- Lowest structural plate of a wheeled serving robot; 150 a year.
- Datum: robot's centre, x left, y rearward, mm. Underside 106 above a mopped floor.
- Castors: M12 stems at radius 228, at 40, 140, 240 and 300 degrees from x; up to 250 N each.
- Drive wheels 127 x 30 at (±195, 0), axle 63.5 above the floor, rising 10.
- M8 spring rods at (±152, -50).
- M6 pillar screws at (±125, ±110).
- M4 screws: pivot brackets, 24 square about (±174, -100); sensor brackets (±30, -69) and (±30, 39); skirt brackets, pairs 20 apart at radius 234 on both axes; battery tray (±80, 97) and (±80, 207); battery stop (±70, 60).
- Cables in 20 mm grommets at (±85, -45) and (62, 34).
- A shell with a round mouth of 508 is lowered over it.

Many parts meet here in one plane, so a flat laser-cut plate does the job without bends. S235, 4 mm thick, gives the M4 screws one diameter of thread, and they need no nuts.

The front castors bend it most, beside their pillars. With a castor swung forward, 250 N acts at 100 mm across about 150 mm of plate: 25,000 / 400 = 63 MPa.

The disc is 500 mm across, which leaves 4 mm all round in the shell's mouth. Each wheel slot is 42 x 127 mm: 6 mm beside the wheel, and at least 8 mm at each end when the wheel is fully up. Castor stems, rods and pillar screws get plain clearance holes. Three rounded openings along the middle take out about 1.2 kg. Powder coating, with the threads masked, protects it from mop water.

The part in build123d (millimetres):

```python
"""Bottom deck."""

from build123d import *

DECK_T = 4
DECK_R = 250
LOW_PILLARS = (250, 220)
CASTOR_R = 228
CASTOR_ANGLES = (40, 140, 240, 300)
CASTOR_STEM = (12, 30)
HEM_ANGLES = (0, 90, 180, 270)
HEM_DECK_BOLTS = (20, 234)
BATTERY = (181, 77, 167)
BATTERY_FRONT = 75
PAN_BOLTS = (160, 110)
BACKSTOP_FOOT = 24
BACKSTOP_BOLTS = 140
HANGER_BOLTS = 60
TRACK_Y, TAG_Y, HANGER_REACH, HANGER_BOLT_BACK = -110, 80, 26, 15
CABLE_HOLE, DRIVE_HOLE_AT, SENSOR_HOLE_AT = 20, (85, -45), (62, 34)
WHEEL_D = 127
WHEEL_W = 30
WHEEL_X = 195
MOTOR_X = 172
SWING_T = 4
PIVOT_Y = -100
CLEVIS_BOLTS = (24, 24)
SPRING_AT = (152, -50)
SWING_X = MOTOR_X + SWING_T / 2
CASTOR_SPOTS = [tuple(Vector(CASTOR_R, 0).rotate(Axis.Z, a))[:2] for a in CASTOR_ANGLES]
BATTERY_Y = BATTERY_FRONT + BATTERY[1]


def grid(dx, dy, x=0, y=0):
    return [(x + sx * dx / 2, y + sy * dy / 2) for sx in (1, -1) for sy in (1, -1)]


def placed(place, spots):
    return [tuple((place * Pos(spot)).position)[:2] for spot in spots]


def hem_bolts(angles=HEM_ANGLES):
    return [spot for a in angles for spot in placed(Rot(0, 0, a), [(HEM_DECK_BOLTS[1], s * HEM_DECK_BOLTS[0] / 2) for s in (1, -1)])]


def hanger_places():
    return [Pos(0, TRACK_Y + HANGER_REACH, 0) * Rot(0, 0, -90), Pos(0, TAG_Y - HANGER_REACH, 0) * Rot(0, 0, 90)]


def hanger_bolts():
    return [tuple((place * Pos(-HANGER_BOLT_BACK, s * HANGER_BOLTS / 2)).position)[:2] for place in hanger_places() for s in (1, -1)]


def clevis_bolts():
    return [spot for s in (1, -1) for spot in grid(*CLEVIS_BOLTS, s * SWING_X, PIVOT_Y)]


def backstop_bolts():
    return [(s * BACKSTOP_BOLTS / 2, BATTERY_FRONT - BACKSTOP_FOOT + 9) for s in (1, -1)]


def deck_taps():
    """Thread size and places of the bottom deck's tapped holes; none is larger than the deck is thick."""
    return {4: hanger_bolts() + hem_bolts() + clevis_bolts() + backstop_bolts() + grid(*PAN_BOLTS, 0, BATTERY_Y)}


def drive_holes():
    return [(s * DRIVE_HOLE_AT[0], DRIVE_HOLE_AT[1]) for s in (1, -1)]


def spring_spots():
    return [(s * SPRING_AT[0], SPRING_AT[1]) for s in (1, -1)]


def tap(taps):
    for size, spots in taps.items():
        with Locations(*spots):
            Hole(size / 2)


with BuildPart() as deck:
    with BuildSketch():
        Circle(DECK_R)
        with Locations((WHEEL_X, 0), (-WHEEL_X, 0)):
            RectangleRounded(WHEEL_W + 12, WHEEL_D, 8, mode=Mode.SUBTRACT)
        with Locations((0, BATTERY_Y)):
            RectangleRounded(140, 120, 15, mode=Mode.SUBTRACT)
        with Locations((0, -150)):
            RectangleRounded(120, 110, 20, mode=Mode.SUBTRACT)
        with Locations((0, -18)):
            RectangleRounded(120, 64, 20, mode=Mode.SUBTRACT)
        with Locations(*CASTOR_SPOTS):
            Circle(CASTOR_STEM[0] / 2 + 0.25, mode=Mode.SUBTRACT)
        with Locations(*spring_spots()):
            Circle(4.5, mode=Mode.SUBTRACT)
        with Locations(*drive_holes(), SENSOR_HOLE_AT):
            Circle(CABLE_HOLE / 2, mode=Mode.SUBTRACT)
        with Locations(*grid(*LOW_PILLARS)):
            Circle(3.3, mode=Mode.SUBTRACT)
    extrude(amount=DECK_T)
    tap(deck_taps())

result = deck.part
```
